Two opposed slides close V-blades on a wire; this is the lower. Datum, blades open: the wire's centre on the shear plane; x rearward, y up, z toward the reel, in mm.

- Channel: x ±12, y 15 to 106, from z −7 to the upper slide at z 0. Stroke 7 up, 7,500 an hour, oiled.
- Drive: a roller 32 across, x 3.8 to 11.4, circles at radius 4 about y 64, z 23, starting at y 60.9.
- The upper slide is cut away beyond x 2.9 above y 36.4. It stops on that ledge if they part 0.5 further: 3,190 N. The ledge's edge is relieved from z 0 to 1.2, down to y 35.2, for a radius at the foot of whatever lands there.
- Blade: 16 × 2, V root at y −6, heel at y −34, two M3 screws 8 apart at y −29. It must relocate unaided and clear the upper blade.
- Passing through: 5 mm wire; the upper blade's clamp, 13.5 × 10 at y 26, with a 5 wide tail to y 49.5, moving 7 down.
- 500 a year.

The slide rubs on every side at 7,500 strokes an hour, so I mill it from 31CrMoV9, nitride it to 60 HRC and grind the running faces. At 23.96 × 6.98 mm it runs with a few hundredths of play.

A U-shaped fork takes the roller with 0.04 mm of play. Its jaws are 8 mm thick and sweep into the web with a 14 mm radius. On the stop, the most stressed section of a jaw sees 3,190 N × 10.8 mm / 116 mm³, about 300 MPa. The fork's underside is at y 36.9, half a millimetre above the ledge.

The blade lies in a bed 2.01 mm deep, so it sits 0.01 mm below the shear plane. Its heel bears on the bed's end, which puts a new blade in the same place. Deeper grooves at both ends let the grinding wheel run out.

A window 14.5 mm wide, from y −11.5 to 33.5, passes the wire and the clamp. A 6 mm slot carries on to y 51 for the clamp's tail, with 1 mm left after overrun.

The model, in FreeCAD:

```python
"""Lower slide. Its origin is the wire's centre on the shear plane, with the blades open: x rearward, y up, z toward the inlet."""

import math
import FreeCAD as App
import Part
from FreeCAD import Vector

WIRE_Y, WIRE_Z = -35, 113  # the wire's line
CUTTER_Z = 177
CUTTER_WIRE = WIRE_Z - CUTTER_Z
WAY_LEFT = -30
SHEAR = -23
WAY_W = 24
WAY_PLAY = 0.04
THROW = 4
CRANK_OPEN = 50
FORK_ROLLER_D = 32
FORK_GAP, JAW_T, JAW_SPLIT = FORK_ROLLER_D + WAY_PLAY, 8, 31.8
FORK_R, FORK_WEB = 14, 1  # the inside of a fork is a U, which bears the drive's stall
FORK_OPEN = THROW * math.sin(math.radians(CRANK_OPEN))
BLADE_W = 16
BLADE_T = 2
BLADE_L = 28
BLADE_OPEN = 6
BLADE_HOLES, BLADE_PITCH, BLADE_SUNK = {1: 20, -1: 23}, 8, 0.01  # the upper and the lower blade's screws from its V; each blade lies a little under its slide's face
BED_DEPTH, BED_TOE, BED_RUN_OUT = BLADE_T + BLADE_SUNK, 5, (3, 0.3)  # the grinding wheel runs out at both ends of a bed
CLAMP, CLAMP_TAIL, CLAMP_PLAY = (13.5, 10, 5), 5, 0.5  # the upper blade's clamp, in the lower slide's window
CLAMP_PIN_Y = 47
LOWER_SLIDE = (-41, 96)
SLIDE_W = WAY_W - WAY_PLAY
LOWER_T = SHEAR - WAY_LEFT - WAY_PLAY / 2
HEEL = BLADE_OPEN + BLADE_L
LOWER_FORK = ((-WIRE_Y - JAW_SPLIT, SLIDE_W / 2), -CUTTER_WIRE - FORK_OPEN, (0, 4 - SHEAR), 1)  # on the slide: x, the middle's y, z, and the radius at its feet
OVERRUN, CLAMP_ROOM = 0.5, 1  # the slides open this much further before they stop on each other, and the clamp's tail then still has this room


def block(x, y, z):
    """A box between pairs of coordinates."""
    return Part.makeBox(*(abs(b - a) for a, b in (x, y, z)), Vector(min(x), min(y), min(z)))


def span(size, middle=0):
    return middle - size / 2, middle + size / 2


def slot(start, end, d, z):
    """A slot between two levels, with its round ends centred on two points."""
    a, b = Vector(*start, min(z)), Vector(*end, min(z))
    along = (b - a).normalize() * (d / 2)
    side = Vector(-along.y, along.x, 0)
    outline = [
        Part.LineSegment(a - side, b - side),
        Part.Arc(b - side, b + along, b + side),
        Part.LineSegment(b + side, a + side),
        Part.Arc(a + side, a - along, a - side),
    ]
    face = Part.Face(Part.Wire([c.toShape() for c in outline]))
    return face.extrude(Vector(0, 0, abs(z[1] - z[0])))


def bore(points, d, z0, z1):
    """Holes along z between two levels."""
    return [Part.makeCylinder(d / 2, abs(z1 - z0), Vector(x, y, min(z0, z1))) for x, y in points]


def blade_screws(way):
    return [(x, way * (BLADE_OPEN + BLADE_HOLES[way])) for x in span(BLADE_PITCH)]


def fork(x, middle, z, foot):
    """A U that stands on z[0]; its jaws sweep into the web with nearly the roller's radius."""
    width = FORK_GAP + 2 * JAW_T
    jaws = block(x, span(width, middle), z)
    jaws = jaws.fuse(block(x, span(width + 2 * foot + 0.4, middle), (z[0] - 1, z[0]))).removeSplitter()
    feet = [
        e for e in jaws.Edges
        if abs(e.CenterOfMass.z - z[0]) < 0.01 and abs(abs(e.CenterOfMass.y - middle) - width / 2) < 0.01
    ]
    jaws = jaws.makeFillet(foot, feet)

    floor = z[0] + FORK_WEB
    gap = block((x[0] - 1, x[1] + 1), span(FORK_GAP, middle), (floor, z[1] + 1))
    corners = [
        e for e in gap.Edges
        if abs(e.CenterOfMass.z - floor) < 0.01 and abs(abs(e.CenterOfMass.y - middle) - FORK_GAP / 2) < 0.01
    ]
    return jaws.cut(gap.makeFillet(FORK_R, corners))


def blade_bed(way):
    """The bed of the upper blade (way 1) or the lower."""
    length, middle = HEEL + BED_TOE - BED_RUN_OUT[0], way * (HEEL - BED_TOE) / 2
    bed = block(span(BLADE_W), span(length, middle), (0, way * BED_DEPTH))
    left, right = span(BLADE_W)
    run_out = [
        slot((left, y), (right, y), BED_RUN_OUT[0], (0, way * (BED_DEPTH + BED_RUN_OUT[1])))
        for y in span(length, middle)
    ]
    return [bed] + run_out


tail = CLAMP_PIN_Y + OVERRUN + CLAMP_ROOM - CLAMP_PLAY
slide = block(span(SLIDE_W), LOWER_SLIDE, (-LOWER_T, 0))
slide = slide.fuse(fork(*LOWER_FORK)).removeSplitter()
for cutter in blade_bed(-1):
    slide = slide.cut(cutter)

# the wire and the upper blade's clamp pass here
window = block(span(CLAMP[0] + 2 * CLAMP_PLAY), span(HEEL + 11, (HEEL - 12) / 2), (-LOWER_T, 0))
window = window.makeFillet(3.2, [e for e in window.Edges if e.BoundBox.ZLength > LOWER_T / 2])
slide = slide.cut(window)
slide = slide.cut(slot((0, 0), (0, tail), CLAMP_TAIL + 2 * CLAMP_PLAY, (-LOWER_T, 0)))

for hole in bore(blade_screws(-1), 3, -LOWER_T, 0):
    slide = slide.cut(hole)

result = slide.removeSplitter()
Part.show(result)
```
